A pilot tilts the nose camera by hand, and it has to stay there. This part sits between the camera's right side and the cheek plate beside it, and gives the friction. 3,000 a year.

Datum: the cheek's rear lower corner, x forward, z up, in mm. The gap from camera to cheek is 2.7, and the cheek is 5 thick. The camera reaches its full width only at a round lug, 6.5 across, on the pivot, at a smaller one round its stop pin, and in a band 3.5 to 6.2 behind the pivot; forward of that band its sides taper away. The band is upright when the camera looks level, and leans back with it through the tilt of 0 to 40°. The cheek's window has corners at (3.3, 3.8), (13.9, 3.8), (16.6, 17.4), (8.2, 26.2), (3.6, 26.2), (3.6, 23), (8.2, 14.5), (8.2, 9.5) and (3.3, 6.3), with a radius of 1.3. The camera turns about (11.5, 17) on an M2 screw, whose head is 3.8 across and 2 high and sits in the window. A 2 mm stop pin on the camera swings in the window below the pivot, reaching up to z = 11.2. The camera weighs 9 g and shakes with the rotors.

Friction that survives vibration needs a part that stays squeezed, so I mould it in soft TPU.

A flange 2.9 thick goes into the 2.7 gap, so camera and cheek nip it by 0.2. It overlaps the window's front and rear edges by 1.2, and the cheek presses on those two strips. Only the rear strip has the camera behind it: along most of its length at a tilt of 20°, and less of its top toward 0° and 40°. The front one is pressed through the flange's own stiffness, as the lug pushes on its middle, so the nip is softer there. From it a plug 2.4 deep enters the window, 0.1 oversize against the same edges. The plug takes the window's own slanted shape, so the insert can't turn with the camera.

Flange and plug are both cut off at z = 12 and 24.3. The lower cut leaves 0.8 over the stop pin's swing. The screw passes through a 2.3 hole, and its head sits in a recess 4.3 wide and 0.8 deep, where it squeezes the TPU against the camera. How long the grip lasts, as the TPU creeps, has to be tested.

CAD program (CadQuery, mm):

```python
"""Camera insert right. A soft flange between camera and cheek, and a plug in the cheek's window.

The origin is in line with the cheek's rear lower corner. x runs forward, y up (the brief's z), and z from the camera's side out through the cheek."""

import cadquery as cq

DECK_GAP = 30
CHEEK_Y = 14.7
CHEEK_T = 5
CHEEK_RAIL = 3.8
CHEEK_WINDOW = [(3.3, CHEEK_RAIL), (13.9, CHEEK_RAIL), (16.6, 17.4), (8.2, DECK_GAP - CHEEK_RAIL), (3.6, DECK_GAP - CHEEK_RAIL), (3.6, 23), (8.2, 14.5), (8.2, 9.5), (3.3, 6.3)]
CHEEK_R = 1.3
PIVOT = (11.5, 17)
CAMERA_W = 19
INSERT_NIP = 0.2  # the flange is squeezed between cheek and camera, and its friction helps to keep the tilt
INSERT_FLANGE = CHEEK_Y - CHEEK_T / 2 - CAMERA_W / 2 + INSERT_NIP
INSERT_PLUG, INSERT_LIP, INSERT_SPAN, INSERT_SINK = 2.4, 1.2, (12, 24.3), 0.8
INSERT_TIGHT = 0.1


def rounded(points, radius):
    """A polygon with filleted corners."""
    wire = cq.Wire.makePolygon([cq.Vector(x, y, 0) for x, y in points], close=True)
    return wire.fillet2D(radius, wire.Vertices())


low, high = INSERT_SPAN
window = rounded(CHEEK_WINDOW, CHEEK_R)
flange = cq.Workplane("XY").add(window).toPending().offset2D(INSERT_LIP).extrude(INSERT_FLANGE)
plug = cq.Workplane("XY").add(window).toPending().offset2D(INSERT_TIGHT).extrude(INSERT_FLANGE + INSERT_PLUG)
span = (
    cq.Workplane("XY")
    .center(PIVOT[0], (low + high) / 2)
    .rect(DECK_GAP, high - low)
    .extrude(INSERT_FLANGE + INSERT_PLUG)
)

result = (
    flange.union(plug)
    .intersect(span)
    .faces(">Z")
    .workplane(origin=(*PIVOT, 0))
    .cboreHole(2 * 1.15, 2 * 2.15, INSERT_SINK)
)
```
